This arm carries the right-hand drive wheel of a serving robot and swings 3.2 degrees up and 3.7 down. 200 a year.

Datum: the middle of the pivot. Distances are outboard (to the robot's right), behind and above.
- Pivot: a sleeve 52.5 mm long for an M8 bolt, turning in a block 50 mm wide that reaches 24 mm ahead and behind, and 15 mm above.
- Chassis plate, which the block stands on: upper face 15 below. Under the outer leg it is open from 73 to 227 behind.
- Gear motor: axis 150 behind, 10 below; flange face 26.25 outboard, body inboard, 60 mm square. Pilot 40 mm, four M5 on a 70 mm circle.
- Tyre: inner face 34.25 outboard, 150 mm diameter.
- Spring: presses down 75 behind, 36 above, centred by a flanged bush of 18 mm round an M8 stud.
- Rubber stops, 20 mm across: one 150 behind with its face 45 above, one 100 behind with its face 25 above.

The tyre is pushed sideways with up to 85 N.

Everything hangs on one folded strip of 4 mm steel. The outer leg is the motor's plate. It lies against the flange, and its outer face clears the tyre by 4 mm. The top carries the spring and meets both stops. A short ear folds down on the far side, so leg and ear fork over the pivot block and clamp the sleeve.

The ear ends 18 mm behind the pivot, since the motor lies in its way further back, and from there the top is 47.5 mm wide. The side push acts at the floor, 0.12 m below the top, and twists this open section with 10 N·m. Beside the spring's hole that is 10 N·m/(64 × 4²/3 mm³), about 30 MPa.

The motor's pilot sits in a 40.2 mm hole. Both pivot holes are drilled in line after bending, since bends alone would not line them up. The spring's bush is pressed into an 18 mm hole in the top. Zinc plating protects the steel.

CAD program (OpenSCAD, mm):

```openscad
// Right drive carrier, drawn where it stands in the robot.
//
// The origin is on the floor, midway between the drive wheels; x looks to the robot's left, y to its rear, z up.
// The middle of the pivot, which is the brief's datum, lies at (-155.75, -150, 85).
// The part is drawn on the left side and mirrored at the end.

$fn = 96;
eps = 0.01;

STEEL_T = 4;
CLEAR_M5 = 5.5;  // clearance hole, ISO 273
WHEEL_D = 150;
AXLE_Z = WHEEL_D / 2;
MOTOR_X = 182;
MOTOR_PCD = 70;
MOTOR_PILOT = 40;
PIVOT_Y = -150;
PIVOT_Z = 85;
PIVOT_HOLE = 8.5;
PIVOT_END_PLAY = 0.5;
BLOCK_SIZE = [50, 48, 30];
BUSH_D = 18;
BUSH_T = 1;
SLEEVE_L = BLOCK_SIZE[0] + 2 * BUSH_T + PIVOT_END_PLAY;
PIVOT_X = MOTOR_X - SLEEVE_L / 2;  // the middle of carrier, spring and buffers
CARRIER_Z = 121;
CARRIER_BOSS = 36;
CARRIER_EAR = 18;
CARRIER_NOSE = 12;
CARRIER_WAIST = [-65, 83];
CARRIER_BEND = 5;
CARRIER_PLAY = 0.2;
CARRIER_CORNER = 12;
SPRING_Y = -75;

CARRIER_NECK = CARRIER_Z - STEEL_T - CARRIER_BEND;  // where the bends begin

ear_x = MOTOR_X - SLEEVE_L - STEEL_T;
nose = PIVOT_Y - CARRIER_EAR;
back = PIVOT_Y + CARRIER_EAR;
chin = PIVOT_Z - CARRIER_NOSE;
low = AXLE_Z - CARRIER_BOSS;
above = CARRIER_NECK + 2 * CARRIER_CORNER;  // outlines run past the neck and are cut square there


module hole(x, y, diameter) {
    translate([x, y]) circle(d = diameter);
}

// An outline with rounded corners, square at the neck
module outline(points) {
    intersection() {
        offset(r = CARRIER_CORNER) offset(delta = -CARRIER_CORNER)
            offset(r = -CARRIER_CORNER) offset(delta = CARRIER_CORNER)
                polygon(points);
        translate([nose - 1, 0])
            square([CARRIER_BOSS - nose + 2, CARRIER_NECK]);
    }
}

// A sheet that stands across x, drawn in y and z
module upright(x) {
    translate([x, 0, 0])
        rotate([90, 0, 90])
            linear_extrude(STEEL_T) children();
}

module bent_section() {
    bend_outer = CARRIER_BEND + STEEL_T;
    width = MOTOR_X + STEEL_T - ear_x;
    intersection() {
        difference() {
            offset(r = bend_outer) offset(delta = -bend_outer)
                translate([ear_x, 0]) square([width, CARRIER_Z]);
            offset(r = CARRIER_BEND) offset(delta = -bend_outer)
                translate([ear_x, 0]) square([width, CARRIER_Z]);
        }
        translate([ear_x - 1, CARRIER_NECK - 1])
            square([width + 2, CARRIER_Z]);
    }
}

module top_plate() {
    difference() {
        translate([0, CARRIER_BOSS, 0])
            rotate([90, 0, 0])
                linear_extrude(CARRIER_BOSS - nose) bent_section();
        // behind the ear, with a rounded inner corner
        translate([0, 0, -eps])
            linear_extrude(CARRIER_Z + 2 * eps)
                offset(r = 3) offset(delta = -3)
                    translate([0, back])
                        square([ear_x + STEEL_T + CARRIER_BEND + 4, CARRIER_BOSS - back + 4]);
    }
}

module leg() {
    difference() {
        outline([
            [nose, above], [nose, chin], [back, chin], CARRIER_WAIST,
            [-CARRIER_BOSS, low], [CARRIER_BOSS, low], [CARRIER_BOSS, above]
        ]);
        hole(0, AXLE_Z, MOTOR_PILOT + CARRIER_PLAY);
        for (a = [45 : 90 : 315])
            hole(MOTOR_PCD / 2 * cos(a), AXLE_Z + MOTOR_PCD / 2 * sin(a), CLEAR_M5);
        hole(PIVOT_Y, PIVOT_Z, PIVOT_HOLE);
    }
}

module ear() {
    difference() {
        outline([[nose, above], [nose, chin], [back, chin], [back, above]]);
        hole(PIVOT_Y, PIVOT_Z, PIVOT_HOLE);
    }
}

module carrier() {
    difference() {
        union() {
            top_plate();
            upright(MOTOR_X) leg();
            upright(ear_x) ear();
        }
        // for the bush that seats the spring
        translate([PIVOT_X, SPRING_Y, CARRIER_Z - STEEL_T - 1])
            cylinder(d = BUSH_D, h = STEEL_T + 2);
    }
}

mirror([1, 0, 0]) carrier();
```
